A robot's camera mast folds forward by 90 degrees for transport. This is the piece at its lower end, in which the tube stands. All sizes are from the fold axis.

- It swings in a bracket's slot, 40.2 mm wide, open above and in front. The rear wall is 20 mm behind the axis, the floor 20 mm below. Upright, it bears on the wall; folded, on the floor.
- The axis is formed by two M8 screws, one from each side. They reach 13 and 13.5 mm into the piece.
- A hand knob, M8, comes through the rear wall 16 mm above the axis and reaches 12 mm in. It locks the mast upright.
- The mast tube, 35 mm outside and 29 inside, ends 23 mm above the axis.

Mast and cameras weigh 2.5 kg, centred 350 mm up. A 2 g jolt gives 17 N m. Rain runs down inside the tube and must get out. 40 a year.

Two flats and a round do the work here. The piece is a 40 mm square block whose lower end is rounded to 20 mm about the fold axis. Its rear flat meets the wall when upright, its front flat meets the floor when folded, and the round turns between them without catching.

Above the axis it rises 46 mm. The tube stands in a bore of 35.1 mm, 23 deep, with room for adhesive. That leaves 2.45 mm of wall at the flats and more at the corners.

The lock works on a short lever: 17 N m / 0.016 m = 1.1 kN on its M8 thread. 6061-T6 holds this over 12 mm. All three M8 holes are 17 mm deep, so no screw bottoms.

A 6 mm drain leads down from the bore, 11 mm ahead of the axis, where it misses all three threads. The block is milled from both sides, bored from above and anodised.

The model, in CadQuery:

```python
"""Mast foot. Heights count from the ground: the fold axis runs along x at z = 335, and y points forward."""

import cadquery as cq

MAST_D = 35
SOCKET_TOP = 381
FOLD_Z = 335
FOOT_HALF = 20
LOWER_TUBE = (358, 550)
MAST_LOCK_Z = 351
MAST_DRAIN_AT, MAST_DRAIN_D = (0, 11), 6  # lets out the rain that runs down inside the tube

foot = (
    cq.Workplane("YZ")
    .moveTo(-FOOT_HALF, SOCKET_TOP)
    .lineTo(-FOOT_HALF, FOLD_Z)
    .threePointArc((0, FOLD_Z - FOOT_HALF), (FOOT_HALF, FOLD_Z))
    .lineTo(FOOT_HALF, SOCKET_TOP)
    .close()
    .extrude(FOOT_HALF, both=True)
)
foot = foot.faces(">Z").workplane(origin=(0, 0, SOCKET_TOP)).hole(MAST_D + 0.1, SOCKET_TOP - LOWER_TUBE[0])
for side in (">X", "<X"):
    foot = foot.faces(side).workplane(origin=(0, 0, FOLD_Z)).hole(8, 17)
foot = foot.faces("<Y").workplane(origin=(0, 0, MAST_LOCK_Z)).hole(8, 17)
foot = foot.faces(">Z").workplane(origin=(*MAST_DRAIN_AT, SOCKET_TOP)).hole(MAST_DRAIN_D)

result = foot
```
